Each front wheel of a robot lawn mower is steered by a gearmotor through one pair of spur gears. This is the small gear, on the motor's shaft.
- Mating gear: 54 teeth, module 1, 20° pressure angle, 6 mm wide, with its axis 36 mm away.
- When the wheel leaves the ground, that gear sinks 4 mm along its axis and must stay in mesh.
- Motor shaft: 6 mm with one flat, 2.5 mm from the axis. The flat starts 1 mm below the motor's face, where it stops the pinion, and runs to the shaft's end, 11.5 mm below that face. The motor's face lies 1 mm above the raised gear.
- Torque at the shaft: 0.8 N m in use, 1.33 N m at peak, both ways.
- Greased, inside a sealed pod.
- Yearly need: 60,000.

An axis distance of 36 mm with 54 teeth of module 1 leaves 18 teeth. What remains open is length, material and the hold on the shaft.

The mating gear is 6 mm wide and sinks 4 mm, so I make the pinion 10.5 mm long. It then covers the whole face at both ends of the drop, with 0.5 mm over. The peak force is 1.33 N m / 9 mm = 148 N. A tooth is 1.48 mm thick at its root, and at worst the force acts 2.1 mm above it. On a 6 mm face that bends the tooth with 6 x 148 N x 2.1 mm / (6 mm x (1.48 mm)²), about 140 MPa, which a sintered steel of 400 MPa tensile strength carries. Sharp corners at the roots would raise this stress, and the load reverses, so I give them a radius of 0.25 mm; the mating teeth clear it, as their tips stay 0.25 mm off the root. A root so rounded still raises the stress about 1.3 times, to some 180 MPa at peak and 110 MPa in use. The peak stays well under the tensile strength, and in lasting reversal such a steel stands about 150 MPa.

Teeth and D-shaped bore run straight through, so the press forms both in one stroke and nothing is cut afterwards. The bore has 0.12 mm of play, which retaining compound fills, while the flat carries the torque. Each tooth is 0.12 mm thin for backlash.

CAD program (CadQuery, mm):

```python
"""Steering pinion."""

import math
import cadquery as cq

MODULE = 1
PINION_TEETH = 18
TOOTH_ROOT = 0.25  # radius of the corners at the teeth's roots; the mating tips clear it
GEAR_T = 6
GEAR_PLAY = 0.12
WHEEL_DROP = 4  # a front wheel that leaves the ground sinks so far in its pod
PINION_T = GEAR_T + WHEEL_DROP + 0.5
STEER_SHAFT = 6
STEER_FLAT = 2.5


def polar(r, angle):
    return r * math.cos(math.radians(angle)), r * math.sin(math.radians(angle))


def gear_face(teeth, backlash=0.12):
    """Involute teeth of 20 degrees; the first points along x."""
    pitch = MODULE * teeth / 2
    base, tip, root = pitch * math.cos(math.radians(20)), pitch + MODULE, pitch - 1.25 * MODULE
    involute = lambda r: math.degrees(math.sqrt(max(r * r / base / base - 1, 0)) - math.acos(min(base / r, 1)))
    half = lambda r: 90 / teeth - math.degrees(backlash / 2 / pitch) + involute(pitch) - involute(r)
    middle = (root + tip) / 2 + 0.2
    face = cq.Workplane("XY").moveTo(*polar(root, -half(root)))
    for a in (360 * k / teeth for k in range(teeth)):
        face = (
            face.threePointArc(polar(middle, a - half(middle)), polar(tip, a - half(tip)))
            .lineTo(*polar(tip, a + half(tip)))
            .threePointArc(polar(middle, a + half(middle)), polar(root, a + half(root)))
        )
        if a < 360 - 540 / teeth + 360 / teeth:
            face = face.lineTo(*polar(root, a + 360 / teeth - half(root)))
    return face.close()


def d_section(d, flat):
    """The section of a shaft with one flat, which looks along x."""
    y = math.sqrt(d * d / 4 - flat * flat)
    return cq.Workplane("XY").moveTo(flat, -y).lineTo(flat, y).threePointArc((-d / 2, 0), (flat, -y)).close()


PINION_BORE = d_section(STEER_SHAFT + GEAR_PLAY, STEER_FLAT + GEAR_PLAY / 2)

pinion = (
    gear_face(PINION_TEETH)
    .extrude(PINION_T)
    # The upright edges inside the pitch circle are the roots' corners
    .edges("|Z")
    .filter(lambda edge: math.hypot(edge.Center().x, edge.Center().y) < MODULE * PINION_TEETH / 2)
    .fillet(TOOTH_ROOT)
    .cut(PINION_BORE.extrude(PINION_T))
)

result = pinion
```
